Four identical stiffeners brace the joint between a cart's deck plate and the post below it; please design one. Yearly need: 200.

The post is steel tube, 44 mm outside with a 3 mm wall, butted square against the underside of a steel plate 180 × 240 × 4.76 mm and welded all round. The stiffeners stand at 90° to each other, two of them along the plate's 180 mm width.

An uneven load bends the joint with 120 N m in either direction. The socket that receives the post starts 75 mm below the plate. A junction box hangs beside the post, with its nearest side 9 mm from the middle plane of one stiffener. From that side a socket for a lead stands out 8 mm toward the stiffener's plane; it starts 66 mm below the plate and lies 43 to 57 mm out from the post's axis. The assembly is coated after welding.

A flat triangular web is enough, laser-cut from 4.76 mm S235, the deck plate's own gauge. It needs no fold, and it welds to post and plate alike.

It reaches 62 mm out along the plate and 68 mm down the post. Outward it ends 84 mm from the post's axis, inside the plate's 90 mm half width. Downward it stops 7 mm above the socket. Its half thickness of 2.4 mm leaves 6.6 mm to the junction box's side, and its sloping edge passes 8 mm clear of the socket there.

The inner corner is cut off by 6 mm, because the weld between post and plate runs there. The two tips are blunt, 8 mm each, so the weld has metal to end on instead of a feather edge.

Two opposite webs share 120 N m at a lever of about 55 mm, so each takes some 1.1 kN. At the post that bends a 62 mm deep section with about 12 MPa.

The part in CadQuery (millimetres):

```python
"""Gusset. The origin is the corner between the post's outside and the plate's underside, on one face of the web; x points outward and y up."""

import cadquery as cq

PLATE = 4.76
GUSSET = (62, 68)

result = (
    cq.Workplane("XY")
    .polyline([(6, 0), (GUSSET[0], 0), (GUSSET[0], -8), (8, -GUSSET[1]), (0, -GUSSET[1]), (0, -6)])
    .close()
    .extrude(PLATE)
)
```
